Two spring-loaded steel tongues lock a breaker truck's front beam into its cabinet, and each is drawn in 15 mm by a bent handle; we need the block that guides handle and tongue inside the beam and takes the spring, 6,000 a year. It slides dry in a tube 36 high inside, in the 12 mm between the tube's front wall and the tongue, and both legs of the handle pass through it to the tongue: they are 8 in diameter and nominally 80 apart, but the bending scatters that distance. With the tongue out, a fixed seat stands 35 inboard of the inner leg's axis; the block must meet it after 15 of travel, and a coil spring 8 across and then 35 long, whose far end lies 10 deep in that seat, presses the block outward with 10 N, rising to 27 N.

Acetal slides on steel without grease, and at 6,000 a year a mould gives pockets, holes and guide faces in one shot.

The block is 11.7 thick in its 12 mm gap, so the handle cannot rock much, and 32 high in 36. It reaches 20 past each leg, 120 in all, which puts its inner end 15 from the seat: the block itself is the tongue's stop. The spring stands in a pocket 9 across and 10 deep in that end, since 35 - 15 - 10 = 10.

The inner leg has a round hole of 8.2 and so places the block. The outer leg has a slot 1.6 longer than it is wide, which takes up the scatter of the bend.

A solid block of this thickness would sink and warp as it cooled. It is pocketed from both sides down to a middle web of 2.5, with outer walls of 2.5 and 1 degree of draft. The spring's pocket needs a slide in the mould.

The model, in build123d:

```python
"""Tongue slider."""

from math import acos, radians, sin, tan
from build123d import *

SIDES = (-1, 1)
HANDLE_SPAN = 80
HANDLE_D = 8
HANDLE_SLOT = 1.6  # the outer leg stands in slots, which take up the scatter of the bent span
SLIDER_L = 120
SLIDER_T = 11.7
SLIDER_H = 32
SEAT_POCKET = 10
POCKET_D = 9
MOULD_WALL = 2.5
MOULD_FILLET = 0.7
DRAFT = 1


def outline(*corners):
    """A closed outline through corners (u, v), or (u, v, radius) where one is rounded."""
    points, runs = [Vector(*c[:2]) for c in corners], []
    for k, c in enumerate(corners):
        p = points[k]
        if len(c) < 3:
            runs.append((p,))
            continue
        back, on = (points[k - 1] - p).normalized(), (points[(k + 1) % len(points)] - p).normalized()
        half = acos(back.dot(on)) / 2
        leg, rise = c[2] / tan(half), c[2] / sin(half) - c[2]
        runs.append((p + back * leg, p + (back + on).normalized() * rise, p + on * leg))
    if sum(a.cross(b).Z for a, b in zip(points, points[1:] + points[:1])) < 0:
        runs = [run[::-1] for run in runs[::-1]]
    with BuildSketch() as sketch:
        with BuildLine():
            for run, following in zip(runs, runs[1:] + runs[:1]):
                if len(run) == 3:
                    ThreePointArc(*run)
                if (following[0] - run[-1]).length > 1e-6:
                    Line(run[-1], following[0])
        make_face()
    return sketch.sketch


def oblong(u0, u1, v0, v1, *radius):
    return outline((u0, v0, *radius), (u1, v0, *radius), (u1, v1, *radius), (u0, v1, *radius))


def at_z(z):
    return Plane.XY.offset(z)


def spring_pocket(x, way, out=0):
    """The drafted pocket for a tongue's spring, in a face at x that looks way."""
    mouth, floor, slope = x + way * out, x - way * SEAT_POCKET, tan(radians(DRAFT))
    return outline((mouth, 0), (mouth, POCKET_D / 2 + out * slope), (floor, POCKET_D / 2 - SEAT_POCKET * slope, 0.3), (floor, 0))


def make_ribbed_block(x0, x1, bays, *middle):
    """A moulded block with a web on z = 0: a row of pockets along each side, and those given by their ends along the middle."""
    step, spine = (x1 - x0 - MOULD_WALL) / bays, POCKET_D / 2 + 1.5
    pockets = [(x0 + MOULD_WALL + k * step, x0 + (k + 1) * step, s * spine, s * (SLIDER_H / 2 - MOULD_WALL)) for k in range(bays) for s in SIDES]
    with BuildPart() as block:
        extrude(oblong(x0, x1, -SLIDER_H / 2, SLIDER_H / 2, 2), SLIDER_T / 2, taper=DRAFT)
        for pocket in (*pockets, *[(*ends, MOULD_WALL - spine, spine - MOULD_WALL) for ends in middle]):
            extrude(at_z(SLIDER_T / 2) * oblong(*pocket, 0.9), (MOULD_WALL - SLIDER_T) / 2, taper=DRAFT, mode=Mode.SUBTRACT)
        fillet(block.edges().filter_by_position(Axis.Z, MOULD_WALL / 2 - 0.1, MOULD_WALL / 2 + 0.1), MOULD_FILLET)
        mirror(about=Plane.XY)
    return block.part


def handle_holes(d):
    """A round hole for a handle's inner leg, and a slot for its outer one."""
    with BuildSketch() as holes:
        with Locations((-HANDLE_SPAN / 2, 0)):
            Circle(d / 2)
        with Locations((HANDLE_SPAN / 2, 0)):
            SlotCenterToCenter(HANDLE_SLOT, d)
    return holes.sketch


boss, leg, end = HANDLE_D / 2 + 2, HANDLE_SPAN / 2, SLIDER_L / 2
slotted = boss + HANDLE_SLOT / 2
with BuildPart() as slider:
    add(make_ribbed_block(-end, end, 3, (SEAT_POCKET + 2 - end, -leg - boss), (boss - leg, -MOULD_WALL / 2), (MOULD_WALL / 2, leg - slotted), (leg + slotted, end - MOULD_WALL)))
    extrude(handle_holes(HANDLE_D + 0.2), SLIDER_T, both=True, mode=Mode.SUBTRACT)
    revolve(spring_pocket(-end, -1), Axis.X, mode=Mode.SUBTRACT)

result = slider.part
```
